This plate tops a vertical ball-screw slide and ties screw, motor and body together. Datum: screw axis and the plate's underside; y runs to the rear.

- Slide body below: M4 at (±38, 12) and (±59, 0); 3 mm dowels at (±59, 18).
- Bearing housing below: M4 at (±16, ±12); 3 mm dowels at (±17, 0). The screw passes up through the plate, with an 18 mm locknut in the first 8 mm. The bearings' outer rings, 26 mm across, stand 0.3 mm proud of the housing, and this plate clamps them.
- Motor below, at y 75: 38.1 pilot, M4 on a 47.14 square. Its closed belt runs above the plate. The motor must move 9 in to fit the belt and 1.5 out to tighten it.
- M4 studs or screws: hood (26, 22), (−42, 62); cable shelf (39, 96), (54, 96); stops below (±38, −26).
- Front cover: 102 wide, back face at y −33, M4 at x ±24, height 6.

A hood 130 wide, from y −36 to 106, sits on top. Screw thrust reaches 670 N. Make 100 a year.

The screw must hang in line with the guides on the body, so this plate sets the slide's accuracy. I mill it from 6061-T6 plate, 12 mm thick, with the hood's outline.

Dowels do the aligning. Body and housing each get one round 3 mm hole and one slot that points at it. The slot takes up small errors in pitch, where two round holes could jam. Both pairs are cut 7 mm deep from below.

The motor's pilot and bolt holes are slots 10.5 mm longer than wide, which gives the 9 mm in and 1.5 mm out. A 22 mm hole clears the locknut and leaves a ledge 2 mm wide that clamps the bearings' outer rings.

The front edge is notched 3 mm so the cover's back sits at y −33. The 12 mm thickness leaves room for its M4 threads in the edge.

For strength I take 670 N midway between body screws 76 mm apart: 670 × 76 / 4 = 12.7 N·m. Beside the screw hole about 58 mm of width remains, so the stress is about 9 MPa.

The part in FreeCAD (millimetres):

```python
"""Z top plate."""

import FreeCAD as App
import Part
from FreeCAD import Vector

UP = Vector(0, 0, 1)
DOWN = Vector(0, 0, -1)
FRONT = Vector(0, -1, 0)
BOTH = (-1, 1)
PITCH = {3: 0.5, 4: 0.7, 5: 0.8, 6: 1.0, 8: 1.25}
CLEAR = {3: 3.4, 4: 4.5, 5: 5.5, 6: 6.6, 8: 9}
LEAD_IN = 0.5
PIN_D = 3
PIN_L = 10
DOWEL_FLOAT = 1  # between frame parts the second dowel of a pair stands in an H7 slot, so much longer than wide
PIN_DEPTH = PIN_L / 2 + 2
MOTOR_HOLES = [(a * 23.57, b * 23.57) for a in BOTH for b in BOTH]
PILOT_HOLE = 38.25
Z_GAUGE = 38
Z_PORTS = [(s * x, y) for s in BOTH for x, y in ((Z_GAUGE, 12), (59, 0))]
Z_DOWELS, HOUSING_DOWELS = [(s * 59, 18) for s in BOTH], [(s * 17, 0) for s in BOTH]  # put the screw's bearing housing in line with the body
Z_PLATE_W, Z_PLATE_T, Z_PLATE_FRONT, Z_PLATE_REAR = 130, 12, -36, 106
Z_COVER_W = 102
Z_COVER_BACK = -33
Z_COVER_XS = (-24, 24)
Z_MOTOR_Y = 75
Z_MOTOR_SLIDE = (-9, 1.5)
Z_BUFFERS = [(s * Z_GAUGE, -26) for s in BOTH]
HOUSING_SCREWS = [(a * 16, b * 12) for a in BOTH for b in BOTH]
HOOD_POSTS = [(26, 22), (-42, 62)]
SHELF_SCREWS = [(39, 96), (54, 96)]


def at_z(spots, z, about=(0, 0)):
    return [Vector(about[0] + x, about[1] + y, z) for x, y in spots]


def patch(u, v, height, r):
    """A block on z = 0 with rounded upright edges."""
    block = Part.makeBox(u[1] - u[0], v[1] - v[0], height, Vector(u[0], v[0], 0))
    return block.makeFillet(r, [e for e in block.Edges if e.BoundBox.ZLength > height / 2])


def across(width):
    return (-width / 2, width / 2)


def cut_all(part, tools):
    for tool in tools:
        part = part.cut(tool)
    return part


def bore(part, spots, way, d, depth):
    """Holes into a face that looks along way."""
    return cut_all(part, [Part.makeCylinder(d / 2, depth, spot, way * -1) for spot in spots])


def funnel(part, spots, way, d, mouth):
    return cut_all(part, [Part.makeCone(mouth / 2, d / 2, (mouth - d) / 2, spot, way * -1) for spot in spots])


def seat(part, spots, way, d, depth):
    part = bore(part, spots, way, d, depth)
    return funnel(part, spots, way, d, d + 2 * LEAD_IN)


def slot_wire(spot, along, length, d):
    """A level slot; length is between the centres of its ends."""
    u = Vector(along).normalize()
    v = UP.cross(u)
    r = d / 2
    a, b = spot - u * (length / 2), spot + u * (length / 2)
    return Part.Wire([
        Part.LineSegment(a - v * r, b - v * r).toShape(),
        Part.Arc(b - v * r, b + u * r, b + v * r).toShape(),
        Part.LineSegment(b + v * r, a + v * r).toShape(),
        Part.Arc(a + v * r, a - u * r, a - v * r).toShape(),
    ])


def dowel_slot(pair, d):
    """The mouth of the slot for a pair's second dowel; it points at the first."""
    return slot_wire(pair[1], pair[1] - pair[0], DOWEL_FLOAT, d)


def slot_seat(part, pair, way, d, depth):
    slot = Part.Face(dowel_slot(pair, d)).extrude(way * -depth)
    mouth = dowel_slot(pair, d + 2 * LEAD_IN)
    throat = dowel_slot([spot - way * LEAD_IN for spot in pair], d)
    return cut_all(part, [slot, Part.makeLoft([mouth, throat], True, True)])


def hole_and_slot(part, pair, way, d, depth):
    part = seat(part, pair[:1], way, d, depth)
    return slot_seat(part, pair, way, d, depth)


def tap(part, spots, way, m, depth):
    return bore(part, spots, way, m, depth)


def blind_tap(part, spots, way, m, depth):
    part = bore(part, spots, way, m - PITCH[m], depth + 3 * PITCH[m])
    return bore(part, spots, way, m, depth)


def z_end_blank(rear):
    """The plate's outline, notched for the cover."""
    blank = patch(across(Z_PLATE_W), (Z_PLATE_FRONT, rear), Z_PLATE_T, 2)
    return blank.cut(patch(across(Z_COVER_W + 11), (Z_PLATE_FRONT - 10, Z_COVER_BACK), Z_PLATE_T, 5.5))


def z_cover_taps(part):
    return blind_tap(part, [Vector(x, Z_COVER_BACK, Z_PLATE_T / 2) for x in Z_COVER_XS], FRONT, 4, 8)


def motor_slots(part, width, spots):  # belt tension
    centres = at_z(spots, 0, (0, Z_MOTOR_Y + sum(Z_MOTOR_SLIDE) / 2))
    travel = Z_MOTOR_SLIDE[1] - Z_MOTOR_SLIDE[0]
    wires = [slot_wire(centre, Vector(0, 1, 0), travel, width) for centre in centres]
    return cut_all(part, [Part.Face(wire).extrude(UP * Z_PLATE_T) for wire in wires])


plate = z_end_blank(Z_PLATE_REAR)
plate = motor_slots(plate, PILOT_HOLE, [(0, 0)])
plate = motor_slots(plate, CLEAR[4], MOTOR_HOLES)
plate = bore(plate, [Vector(0, 0, Z_PLATE_T)], UP, 22, Z_PLATE_T)
plate = bore(plate, at_z(Z_PORTS + HOUSING_SCREWS, Z_PLATE_T), UP, CLEAR[4], Z_PLATE_T)
plate = tap(plate, at_z(HOOD_POSTS + SHELF_SCREWS + Z_BUFFERS, Z_PLATE_T), UP, 4, Z_PLATE_T)
for pair in (Z_DOWELS, HOUSING_DOWELS):
    plate = hole_and_slot(plate, at_z(pair, 0), DOWN, PIN_D, PIN_DEPTH)
plate = z_cover_taps(plate)

result = plate.removeSplitter()
Part.show(result)
```
